Each of the three cables of a 12 kV cubicle comes up through its own opening in the sheet floor, and this plate closes the opening round it. Take the cable's axis on the floor's upper face as datum, x across the cubicle and y along its depth.

- The opening is 142 in x and 170 in y. The next ones follow at 210 in y.
- The floor has M6 threads at x ±83, y ±70.
- A rubber cone seals the cable. Its groove is 60 across and 2 wide.
- A cable clamp's bracket stands on top, with 5.1 rivet holes at x 62, y ±25.

An internal arc puts 0.15 bar on the upper side. The cable carries 60 A. Indoors with condensation, IP3X. We build 800 cubicles a year, so 2400 plates.

A flat blank does this job: 2 mm galvanised steel, laser cut, with no bend. The thickness is that of the cone's groove, and the zinc is there for the condensation.

The plate lies on top of the floor, so an arc's pressure seats it: 142 x 170 x 0.015 = 362 N push it down on the opening's rim and not on its screws.

It measures 190 x 209. That laps the opening by 24 mm in x and 19.5 in y, and leaves 1 mm to the next plate at the 210 pitch. The four 6.6 holes lie 12 mm from the plate's edge and 12 mm outside the opening.

The rivets of the clamp sit at x 62, inside the opening's edge at 71, so their tails hang free below and the plate lies flat.

The steel closes round a single phase. At 60 A I accept that; its warming is to be tested.

The model, in OpenSCAD:

```openscad
// Gland plate.

$fn = 96;

SHEET = 2;
RIVET_HOLE = 5.1;
POLE_PITCH = 210;
GLAND_PLATE = [190, POLE_PITCH - 1];
GLAND_SCREWS = grid([-83, 83], [-70, 70]);
CLAMP_RIVETS = grid([62], [-25, 25]);
eps = 0.01;

function grid(us, vs) = [for (u = us, v = vs) [u, v]];

module pane(size, radius) {
    offset(r = radius)
        square([size[0] - 2 * radius, size[1] - 2 * radius], center = true);
}

module holes(start, end, d, places) {
    for (p = places)
        translate([p[0], p[1], start - eps])
            cylinder(d = d, h = end - start + 2 * eps);
}

difference() {
    linear_extrude(height = SHEET)
        pane(GLAND_PLATE, 3);
    holes(0, SHEET, 60, [[0, 0]]);
    holes(0, SHEET, 6.6, GLAND_SCREWS);
    holes(0, SHEET, RIVET_HOLE, CLAMP_RIVETS);
}
```
